A tipping bed turns on a tube beneath it. Two of these parts join that tube to the bed, each in line with a lifting cylinder.

Measured from the hinge's axis, rearwards and up:
- Hinge tube: 32 mm in diameter, on the axis, held fast.
- Main cross piece of the bed: 40 × 40 mm, centred above the axis, from 28 to 68 mm up.
- Next cross piece to the rear: its front face is at 285 mm, and it is just as high.
- The floor's underside is 68 mm up.
- Load: at the oil's relief pressure a cylinder pushes the bed rearwards with 13.2 kN, which the hinge must hold back.
- The bed's edge rails are thin and must not be twisted by the cross piece.
- Two per machine.

The thrust meets the hinge 48 mm below the middle of the main cross piece. That makes 13.2 × 48 = 634 N m, which a short bracket would pass on as twist, through the cross piece into the thin edge rails. So the bracket runs on as a rib to the next cross piece. Over 285 mm the same moment is only a 2.2 kN push up or down, which that cross piece takes in bending.

All of this lies in one plane, so the part is a single 6 mm plate of S355, laser cut. A 22 mm radius surrounds the hinge tube's 32.3 mm hole. A 40.4 mm notch, open at the top, fits over the main cross piece and locates the plate.

The top edge touches the floor, which is welded to it. The lower edge rises towards the rear, where less depth is needed, and leaves a 35 mm high end to weld. A short nose runs 60 mm forward under the floor.

The model, in FreeCAD:

```python
"""Hinge bracket. It is notched round the hinge's bearer and runs on as a rib to the next one, so that the cylinders' thrust does not twist the first."""

import math
import FreeCAD as App
import Part
from FreeCAD import Vector

PLATE_T = 6
WELD_GAP = 0.2
FRAME_TOP = 390
REST_X = -561
BED_L = 1800
BED_Z = FRAME_TOP + 8
BED_X = 25  # follows from the hinge's place behind the frame
EDGE_W = 40
EDGE_T = 20
FLOOR_Z = BED_Z + EDGE_W
HINGE_X, HINGE_Z = 325, 370
BEARERS = [BED_X - BED_L / 2 + EDGE_T / 2, REST_X, -305, 135, 620]
HINGE_TUBE_D = 32
EAR_R = 20


def polar(radius, angle):
    return radius * math.cos(math.radians(angle)), radius * math.sin(math.radians(angle))


def lug_outline(radius, *corners):
    """A round end about the origin, with tangents to the first and last of the corners, which run anticlockwise."""
    touch = [polar(radius, math.degrees(math.atan2(y, x) + turn * math.acos(radius / math.hypot(x, y)))) for (x, y), turn in ((corners[0], -1), (corners[-1], 1))]
    points = [Vector(x, y, 0) for x, y in (touch[0], *corners, touch[1])]
    flanks = Part.makePolygon(points)
    round_end = Part.Arc(points[-1], Vector(0, -radius, 0), points[0]).toShape()
    return Part.Face(Part.Wire(flanks.Edges + [round_end]))


seat, top, reach = BED_Z - HINGE_Z, FLOOR_Z - HINGE_Z, BEARERS[-1] - EDGE_T / 2 - HINGE_X
outline = lug_outline(EAR_R + 2, (reach, seat + 5), (reach, top), (-60, top), (-60, top - 10))
plate = outline.extrude(Vector(0, 0, PLATE_T))
bore = Part.makeCylinder(HINGE_TUBE_D / 2 + 0.15, PLATE_T)
notch_w = EDGE_W + 2 * WELD_GAP
notch = Part.makeBox(notch_w, EDGE_W, PLATE_T, Vector(-notch_w / 2, seat, 0))

result = plate.cut(bore).cut(notch).removeSplitter()
Part.show(result)
```
